A floor brush on a pool robot hangs on swinging arms. Design the inner half of the arm that holds its belt drive; 3,000 a year.

Origin: wheel axle, on the joint with the outer cover. x runs to the brush, z outward. The cover is a teardrop, radius 55 at the axle and 28 at x = 124, with a 3 mm wall and 2.9 screws at (42, ±37) and (97, ±26), seated at z = 11.5. The wheel's 80 mm shoulder passes through. Its outer face lies at z = -5.2, out to radius 69.5. A 10 mm belt runs from z = 1 to 11 round pitch radii 38 and 12. The brush needs a 14 mm bush seat at x = 124, its inner end at z = -8 under the bush's flange, and bears 125 N. A 10 mm rod with M5 thread ends at (100, -40), z = -3.5.

An 8 mm pin through the axle, centred at z = 17.5, reaches radius 47.5; the arm swings 16.5 degrees either side of it. It alone can stop the arm sliding off outward, with about 25 N.

The plate is moulded in ASA, which stands sun and chlorine, 3.5 thick. That leaves 1.7 to the turning wheel. An 85 mm hole passes the wheel's shoulder.

The arm must not slide off its axle, yet has to swing. So a curved wall, 2.6 thick at its foot and 2.3 at its top, rises from the hole's rim on the brush side, up to z = 13.2. That is 0.3 behind the pin, which it meets if the arm moves outward. The wall is 48 wide: enough to stay behind the pin through the whole swing, and narrow enough to stand between the belt's two strands.

A lip just inside the cover's wall locates the halves, and four posts take the screws. A 20 mm boss makes the seat of the brush's bush 8 mm deep, with a tight fit over 4.4 of it. The rod stands in a socket 6 deep, so its screw only holds it in and does not carry it sideways.

The model, in build123d:

```python
"""Driving arm plate."""

import math
from build123d import *

WALL = 3.5
DRAFT, FINE_DRAFT = 1.0, 0.6
PILOT = {2.9: 2.3, 3.5: 2.8, 4.2: 3.3, 4.8: 3.8}  # holes for thread-forming screws
CLEAR = {2.9: 3.2, 3: 3.4, 3.5: 3.9, 4: 4.5, 4.2: 4.6, 4.8: 5.2, 5: 5.5, 6: 6.6}
STOP_PIN = (8, 95)
STOP_PIN_X = 347
ARM_L = 124
ARM_X, ARM_ROOT_R, ARM_TIP_R = 329.5, 55, 28
ARM_WALL = 3
ARM_SCREWS = [(42, 37), (42, -37), (97, 26), (97, -26)]
ARM_BOSS = 11.5
KEEPER_T, KEEPER_W, KEEPER_PLAY = 2.7, 48, 0.3  # the wall that keeps an arm on its axle
ROD_D, ROD_AT, ROD_SOCKET = 10, (100, 40), 6
JOURNAL_D = 12


def tan(angle):
    return math.tan(math.radians(angle))


def polar(r, angle, about=(0, 0)):
    return about[0] + r * math.cos(math.radians(angle)), about[1] + r * math.sin(math.radians(angle))


def four(x, y):
    return [(x, y), (-x, y), (-x, -y), (x, -y)]


def outline(corners, plane=Plane.XY):
    """A closed wire through corners (u, v) or (u, v, radius)."""
    points, turns, edges = [Vector(c[0], c[1]) for c in corners], [], []
    for k, (corner, p) in enumerate(zip(corners, points)):
        if len(corner) < 3 or not corner[2]:
            turns.append([p])
            continue
        a, b = (points[k - 1] - p).normalized(), (points[(k + 1) % len(points)] - p).normalized()
        half, r = math.acos(a.dot(b)) / 2, corner[2]
        turns.append([p + a * (r / math.tan(half)), p + (a + b).normalized() * (r / math.sin(half) - r), p + b * (r / math.tan(half))])
    turns = [[plane.from_local_coords(p) for p in turn] for turn in turns]
    for turn, following in zip(turns, turns[1:] + turns[:1]):
        if len(turn) == 3:
            edges.append(Edge.make_three_point_arc(*turn))
        edges.append(Edge.make_line(turn[-1], following[0]))
    return Wire(edges)


def path(steps, plane=Plane.XY):
    """A closed wire: a point is reached by a line, a pair of points by an arc through the first to the second."""
    at, edges = steps[0], []
    for step in [*steps[1:], steps[0]]:
        curved = isinstance(step, list)
        points = [plane.from_local_coords(Vector(p)) for p in ([at, *step] if curved else [at, step])]
        if curved or (points[0] - points[1]).length > 1e-6:
            edges.append(Edge.make_three_point_arc(*points) if curved else Edge.make_line(*points))
        at = step[1] if curved else step
    return Wire(edges)


def oblong(w, h, r=0, z=0, at=(0, 0)):
    return outline([(at[0] + x, at[1] + y, r) for x, y in four(w / 2, h / 2)], Plane.XY.offset(z))


def ruled(*wires):
    """A solid through wires of like edges, straight from each to the next; flat sides stay planes."""
    faces = [Face(wires[0]), Face(wires[-1])]
    for first, second in zip(wires, wires[1:]):
        for a, b in zip(first.edges(), second.edges()):
            p, q, r, s = a @ 0, a @ 1, b @ 1, b @ 0
            flat = a.geom_type == b.geom_type == GeomType.LINE and abs((q - p).cross(s - p).normalized().dot(r - p)) < 1e-7
            faces.append(Face(Wire.make_polygon([p, q, r, s])) if flat else Face.make_surface_from_curves(a, b))
    return Solid(Shell(faces))


def prism(wire, way):
    return Solid.extrude(Face(wire), way)


def block(w, h, r, z0, z1, at=(0, 0), draft=DRAFT):
    """w x h at z0, narrowing toward z1."""
    less = abs(z1 - z0) * tan(draft)
    if not draft:
        return prism(oblong(w, h, r, z0, at), (0, 0, z1 - z0))
    return ruled(oblong(w, h, r, z0, at), oblong(w - 2 * less, h - 2 * less, r and r - less, z1, at))


def pillar(d, z0, z1, at=(0, 0), draft=FINE_DRAFT):
    """Diameter d at z0, narrowing toward z1."""
    base, h = Plane((*at, z0), x_dir=(1, 0, 0), z_dir=(0, 0, z1 - z0)), abs(z1 - z0)
    return Solid.make_cone(d / 2, d / 2 - h * tan(draft), h, base) if draft else Solid.make_cylinder(d / 2, h, base)


def bore(d, z0, z1, at=(0, 0)):
    return pillar(d, z0, z1, at, 0)


def pilot(screw, z0, z1, at=(0, 0)):
    """A cored hole for a thread-forming screw, from its mouth at z0."""
    return pillar(PILOT[screw] + 0.1, z0, z1, at, 0.52)


def turned(*corners):
    """A solid of revolution about z from corners (r, z) or (r, z, radius)."""
    return Solid.revolve(Face(outline(corners, Plane.XZ)), 360, Axis.Z)


def teardrop(less, z):
    a, b = ARM_ROOT_R - less, ARM_TIP_R - less
    angle = math.degrees(math.acos((a - b) / ARM_L))
    tip = (ARM_L, 0)
    return path([polar(a, angle), [(-a, 0), polar(a, -angle)], polar(b, -angle, tip), [(ARM_L + b, 0), polar(b, angle, tip)]], Plane.XY.offset(z))


ARM_HOLE = 85
hand = -1

ear, tip = (ROD_AT[0], hand * ROD_AT[1]), (ARM_L, 0)
keeper_top = STOP_PIN_X - STOP_PIN[0] / 2 - KEEPER_PLAY - ARM_X
with BuildPart() as plate:
    add(ruled(teardrop(0, 0), teardrop(0.1, -WALL)))
    add(ruled(teardrop(ARM_WALL + 0.4, 0), teardrop(ARM_WALL + 0.5, 2)))  # lip that locates the cover
    add(ruled(teardrop(ARM_WALL + 2.4, 0), teardrop(ARM_WALL + 2.3, 3)), mode=Mode.SUBTRACT)
    add([pillar(15.4, 0, -WALL - ROD_SOCKET, ear), pillar(20, -1, -8, tip)])
    add([pillar(6.4, 0, ARM_BOSS, at) for at in ARM_SCREWS])
    add([pilot(2.9, ARM_BOSS, 0, at) for at in ARM_SCREWS], mode=Mode.SUBTRACT)
    add([pillar(ROD_D + 0.3, -WALL - ROD_SOCKET, -WALL, ear), bore(CLEAR[5], 1, -5, ear)], mode=Mode.SUBTRACT)
    add(Pos(*tip) * turned((0, -8), (JOURNAL_D / 2 + 1.4, -8), (JOURNAL_D / 2 + 1, -7.4), (JOURNAL_D / 2 + 1, -3), (JOURNAL_D / 2 + 1.2, -3), (JOURNAL_D / 2 + 1.3, 1), (0, 1)), mode=Mode.SUBTRACT)
    add(pillar(ARM_HOLE + 2 * KEEPER_T, 0, keeper_top) & block(ARM_HOLE, KEEPER_W, 0, 0, keeper_top, (ARM_HOLE / 2, 0)))
    add(pillar(ARM_HOLE, -WALL, keeper_top, draft=-DRAFT), mode=Mode.SUBTRACT)

result = plate.part
```
